- A wire gate swings under an aluminium plate. This piece carries its lower arm and makes it click at both ends of the swing.
- Datum: the gate's vertical axis. Angles are from straight rearward, positive inward.
- The pocket, open downward, is 12 mm long, 10.5 mm wide and 2 mm deep, with 2 mm corners. Its centre is 0.5 mm behind the axis. The middle of its front wall has a half-round relief of 1.5 mm radius, as deep as the pocket.
- The wire is 2.5 mm thick. Its tip passes up through the pocket on the axis, then bends with a 3.75 mm centreline radius into the arm.
- The arm presses upward with about 12 N. It rests at -9.3° and at 45°, and travels the long way round, 306°.
- It may never rub the plate around the pocket.
- A finger 27.8 mm from the axis should free it with well under 15 N.
- Dry running, water and alcohol; fitted one way round only. 3,000 a year.

Dry sliding under a steel wire, with water about, points to acetal. The notches and countersink would take several cuts, so the pad is moulded, and every feature opens toward one of its two faces. The plastic enters at the middle of the front edge, where the pocket's relief clears the stub that is left.

It is 2.6 mm thick in a 2 mm pocket and stands 0.6 mm proud. The wire runs 0.6 mm clear of the plate, and still 0.2 mm clear when it drops 0.4 mm into a notch.

The two notches lie at -9.3° and 45°. Their flanks slope at 40°: with friction of 0.2, 12 N × tan 51° = 15 N at about 6.5 mm from the axis, or 3.5 N at the finger. Lips and roots are rounded to 0.4 mm, so the wire does not scrape an edge.

A 3.2 mm bore passes the tip, and an 8 mm countersink clears the bend. The outline is 0.1 mm smaller than the pocket each way. The bore is 0.5 mm off the middle, so a pad turned round does not line up with the axis.

CAD program (build123d, mm):

```python
"""Detent pad. The gate's lower arm rides under its face, z = 0, and clicks into a notch at each end of the swing."""

from math import asin, cos, degrees, radians, tan
from build123d import *

PLATE = 12.5
WIRE = 2.5
ARM = 27.8
GROOVE_DEPTH = 3
PARKED = -degrees(asin((PLATE / 2 - GROOVE_DEPTH + WIRE / 2) / ARM))  # degrees: the gate's upright rests in a groove in the plate's outer face
SHUT = 45
PAD_L, PAD_W, PAD_R, PAD_DEPTH, PAD_PROUD, PAD_PLAY = 12, 10.5, 2, 2, 0.6, 0.1
PAD_BORE, PAD_SINK, PAD_OFF = 3.2, 8, 0.5  # the bore is off the middle, so the pad works one way round only
PAD_T = PAD_DEPTH + PAD_PROUD
DETENT_DROP, DETENT_FLANK, DETENT_R = 0.4, 40, 0.4

deep = DETENT_DROP + WIRE / 2 * (1 / cos(radians(DETENT_FLANK)) - 1)
lip = deep / tan(radians(DETENT_FLANK))
with BuildPart() as pad:
    with BuildSketch(), Locations((PAD_OFF, 0)):
        RectangleRounded(PAD_L - PAD_PLAY, PAD_W - PAD_PLAY, PAD_R)
    extrude(amount=PAD_T)
    with Locations(Rot(X=180)):
        CounterSinkHole(PAD_BORE / 2, PAD_SINK / 2, counter_sink_angle=90)
    for angle in (PARKED, SHUT):
        with BuildSketch(Plane.YZ.rotated((0, 0, angle))) as notch:
            Polygon((WIRE, 0), (lip, 0), (0, deep), (-lip, 0), (-WIRE, 0), (0, -WIRE), align=None)
            fillet(notch.vertices().sort_by_distance((0, 0))[:3], DETENT_R)
        extrude(amount=PAD_L, mode=Mode.SUBTRACT)

result = pad.part
```
